Inside a transport robot, a safety controller (116 × 80 mm, 0.32 kg) and a network switch (70 × 80 mm, 0.24 kg) need a place above the battery. The only support is the flat top of a cross tube, 50 mm wide. Measured from the tube's middle line and the robot's centre plane, it has M3 threads 14 mm to the rear, at 100 and 10 mm right and 76 mm left. The cases stand 38 mm in front of the line, centred 48 mm right and left, and take two M4 screws each from below, on a diagonal: one 8 mm behind the case's middle on its left, one 8 mm in front on its right, both 45 mm out on the controller and 24 mm out on the switch. Cables run from them to the rear over a turning shaft, 82 mm behind the line, whose top is 1.5 mm lower than the tube's. A chain runs lengthwise from 97 mm left, its upper strand 13 to 24 mm above the tube's top; cables must not reach it. Its sprocket's hub, 50 mm across, turns on the shaft from 89.6 mm left. A hood's side stands 119 mm to the right. 200 a year.

One piece of 2 mm aluminium sheet serves as both shelf and cable floor. It measures 206 × 182 mm and is laser-cut with one bend. It lies flat on the tube and is held by three M3 screws; with 0.56 kg of cases, the overhang on either side needs no further support.

To the rear it reaches 100 mm past the tube's line, and so covers the turning shaft. The cables lie on the sheet and can't touch the shaft, which turns 1.5 mm below. A row of seven slots near that edge takes cable ties.

The left edge ends 88 mm from the centre plane and is folded up to 14 mm. This fence keeps the cables away from the chain, 9 mm further out, and it stiffens the sheet along its length. The chain's upper strand runs almost wholly above the fence, so the cables must also be tied down to the sheet. The sprocket's hub turns only 1.6 mm outside the fence, which must stand square and not lean out. The cases' M4 screws pass 4.5 mm holes from below, and are put in before the shelf is fitted.

CAD program (CadQuery, mm):

```python
"""Shelf."""

import cadquery as cq

SIDES = (1, -1)
PANEL, PANEL_BEND = 2, 2  # aluminium sheet: its thickness, and the bend's inner radius
BEAM_Y = 140
SHELF_X, SHELF_Y, SHELF_EDGE, SHELF_SCREW_X, SHELF_SCREW_Y = (-118, 88), (58, 240), 14, (-100, -10, 76), BEAM_Y + 14
SAFETY, NETWORK = (45, 8), (24, 8)  # bought cases, each with two M4 screws on a diagonal
SAFETY_AT, NETWORK_AT = (-48, BEAM_Y - 38), (48, BEAM_Y - 38)
TIE_SLOT = (6, 4)
CLEAR = {3: 3.4, 4: 4.5}


def unit_screws(screws, at):
    return [(at[0] + s * screws[0], at[1] + s * screws[1]) for s in SIDES]


SHELF_SPOTS = [(x, SHELF_SCREW_Y) for x in SHELF_SCREW_X]
SHELF_UNIT_SPOTS = unit_screws(SAFETY, SAFETY_AT) + unit_screws(NETWORK, NETWORK_AT)


def make_shelf():
    """It carries the safety controller and the Ethernet switch, and leads the rear end's cables over the lift shaft; its edge keeps them from the chain. x runs to the left from the robot's centre plane, y to the rear, with the tube's middle line at y = BEAM_Y; the underside lies on z = 0."""
    (x0, x1), (y0, y1) = SHELF_X, SHELF_Y
    bend = PANEL_BEND + PANEL
    shelf = (
        cq.Workplane("XZ", origin=(0, y1, 0))
        .moveTo(x0, 0)
        .lineTo(x1 - bend, 0)
        .tangentArcPoint((x1, bend), relative=False)
        .lineTo(x1, SHELF_EDGE)
        .lineTo(x1 - PANEL, SHELF_EDGE)
        .lineTo(x1 - PANEL, bend)
        .tangentArcPoint((x1 - bend, PANEL), relative=False)
        .lineTo(x0, PANEL)
        .close()
        .extrude(y1 - y0)
    )
    slots = (
        cq.Workplane("XY")
        .pushPoints([(x, y1 - 40) for x in range(x0 + 14, x1 - 10, 30)])
        .rect(TIE_SLOT[1], TIE_SLOT[0])
        .extrude(PANEL)
        .edges("|Z")
        .fillet(1)
    )
    shelf = shelf.cut(slots)
    for m, spots in ((3, SHELF_SPOTS), (4, SHELF_UNIT_SPOTS)):
        shelf = shelf.cut(cq.Workplane("XY").pushPoints(spots).circle(CLEAR[m] / 2).extrude(PANEL))
    return shelf


result = make_shelf()
```
